At each corner of a window cleaning robot, a sprung foot rests on the glass. Over an edge it must drop 3.5 mm, then ride back up when the robot reverses.

Datum is the foot's guide axis, with z = 0 at the glass. The guide bore runs from z = 13, where it is 5.95 mm wide, to z = 26, where it is 5.68. The housing's corner above the foot reaches 15.5 mm outward both ways, with a 9 mm radius and its underside at z = 11.6. Inboard walls stand 6.5 mm from the axis.

A spring of 6.3 mm inside and 7.2 mm outside diameter pushes down from z = 13. It gives 0.7 N at 8 mm length. On top, at z = 29.5, sits a sensor flag that mustn't turn, held by a 2.9 mm tapping screw. Wet, gritty glass. 200,000 a year.

The foot slides on glass and in its guide, so acetal suits both, and one moulding does the job.

The body is 21 mm square and 11 mm high, flush with the housing's corner. It can rise 0.6 mm before it meets the housing. Both inboard sides of the sole are bevelled at 25 degrees up to 3.8 mm. That is more than the 3.5 mm drop, so the glass edge always meets a ramp.

The stem tapers from 5.8 to about 5.36 mm and keeps roughly 0.3 mm of play in the bore. Ribs seat the spring at z = 5, which gives its 8 mm length. A key with two flats, 4.1 mm apart and 1.5 mm high, stops the flag turning.

The screw's pilot cores the stem from above. The sole stays closed, 2 mm thick on its flat and 1.8 mm on the bevels, with nothing to catch grit. Under the pilot, which ends at z = 5, it is 3.3 to 4.1 mm thick, so a shallow sink may show on the bevels there.

CAD program (FreeCAD, mm):

```python
"""Corner foot."""

import math
import FreeCAD as App
import Part
from FreeCAD import Vector

WALL = 2
DRAFT = 0.6
RIB = 1.2
PILOT = 2.3
SIZE = 231
LOBE_R = 9
RIM_TOP = 15
FOOT_W = 21
FOOT_H = 11
FOOT_OUT = 3.5
FOOT_RAMP = (FOOT_OUT + 0.3, 25)  # rise and angle
FOOT_SEAT = 5  # of the spring
STEM_AT = 100
STEM_D = 5.6
STEM_TOP = 31
STEM_KEY = 1.5
DECK_Z = RIM_TOP - WALL
FOOT_SPRING = dict(wire=0.45, outer=7.2, active_coils=9, free_length=13.4, fitted_length=DECK_Z - FOOT_SEAT)


def lean(height, taper=DRAFT):
    return height * math.tan(math.radians(taper))


def rectangle(length, width, z):
    x, y = length / 2, width / 2
    return Part.makePolygon([Vector(-x, -y, z), Vector(x, -y, z), Vector(x, y, z), Vector(-x, y, z), Vector(-x, -y, z)])


def disc_prism(diameter, z0, z1, taper=DRAFT):
    """A round prism from z0 to z1; the taper narrows it toward z1."""
    height = abs(z1 - z0)
    return Part.makeCone(diameter / 2, diameter / 2 - lean(height, taper), height, Vector(0, 0, z0), Vector(0, 0, z1 - z0))


def foot_plan(inset=0, z=0):
    """About the stem, which stands inboard of the foot's middle."""
    low, high = SIZE / 2 - FOOT_W - STEM_AT + inset, SIZE / 2 - STEM_AT - inset
    small, large = 2.2 - inset, LOBE_R - inset
    corners = [
        (low + small, low + small, small, 180),
        (high - small, low + small, small, 270),
        (high - large, high - large, large, 0),
        (low + small, high - small, small, 90),
    ]
    arcs = []
    for x, y, radius, start in corners:
        angles = [math.radians(start + a) for a in (0, 45, 90)]
        arcs.append(Part.Arc(*[Vector(x + radius * math.cos(a), y + radius * math.sin(a), z) for a in angles]))
    edges = []
    for k, arc in enumerate(arcs):
        edges.append(arc.toShape())
        edges.append(Part.LineSegment(arc.EndPoint, arcs[(k + 1) % 4].StartPoint).toShape())
    return Part.Wire(edges)


def foot_block(inset, z0, z1):
    """The foot's plan at z1, drafted inward down to z0."""
    return Part.makeLoft([foot_plan(inset + lean(z1 - z0), z0), foot_plan(inset, z1)], True, True)


def stem_key(play=0):
    width = STEM_D - 1.2 + 2 * play
    base = STEM_TOP - STEM_KEY
    key = Part.makeCylinder(STEM_D / 2 + play, STEM_KEY, Vector(0, 0, base))
    flats = Part.makeBox(STEM_D + 1, width, STEM_KEY, Vector(-(STEM_D + 1) / 2, -width / 2, base))
    return key.common(flats)


def foot_ramps(lift=0):
    """Bevels both inboard sides of the sole: a foot that has dropped rides back over the edge of the glass on them."""
    start, (rise, angle) = SIZE / 2 - FOOT_W - STEM_AT - 1, FOOT_RAMP
    top = rise + lift + lean(1, angle)
    points = [(start, -1), (start + lean(top + 1, 90 - angle), -1), (start, top), (start, -1)]
    along_y = Part.Face(Part.makePolygon([Vector(p, -FOOT_W, z) for p, z in points]))
    along_x = Part.Face(Part.makePolygon([Vector(-FOOT_W, p, z) for p, z in points]))
    return [along_y.extrude(Vector(0, 2 * FOOT_W, 0)), along_x.extrude(Vector(2 * FOOT_W, 0, 0))]


hollow = foot_block(1.5, WALL, FOOT_H)
for ramp in foot_ramps(WALL):
    hollow = hollow.cut(ramp)
hollow = hollow.cut(disc_prism(STEM_D + 0.28, 0, FOOT_SEAT))
rib_length, rib_width = FOOT_SPRING["outer"] + 1.4, RIB + 0.1
narrowing = 2 * lean(FOOT_SEAT)
rib = Part.makeLoft(
    [rectangle(rib_length, rib_width, 0), rectangle(rib_length - narrowing, rib_width - narrowing, FOOT_SEAT)],
    True,
    True,
)
for turn in (0, 90):  # ribs seat the spring
    hollow = hollow.cut(rib.rotated(Vector(0, 0, 0), Vector(0, 0, 1), turn))

foot = foot_block(0, 0, FOOT_H)
foot = foot.makeFillet(1.2, [e for e in foot.Edges if abs(e.CenterOfMass.z) < 0.001])
for ramp in foot_ramps():
    foot = foot.cut(ramp)
foot = foot.cut(hollow)
stem = disc_prism(STEM_D + 0.2, FOOT_SEAT, STEM_TOP - STEM_KEY, 0.52)
key = stem_key(-0.15).rotated(Vector(0, 0, 0), Vector(0, 0, 1), 45)
foot = foot.fuse(stem).fuse(key).removeSplitter()
foot = foot.cut(disc_prism(PILOT + 0.1, STEM_TOP, FOOT_SEAT, 0.52))  # the pilot cores the stem, and the sole stays closed

result = foot
Part.show(result)
```
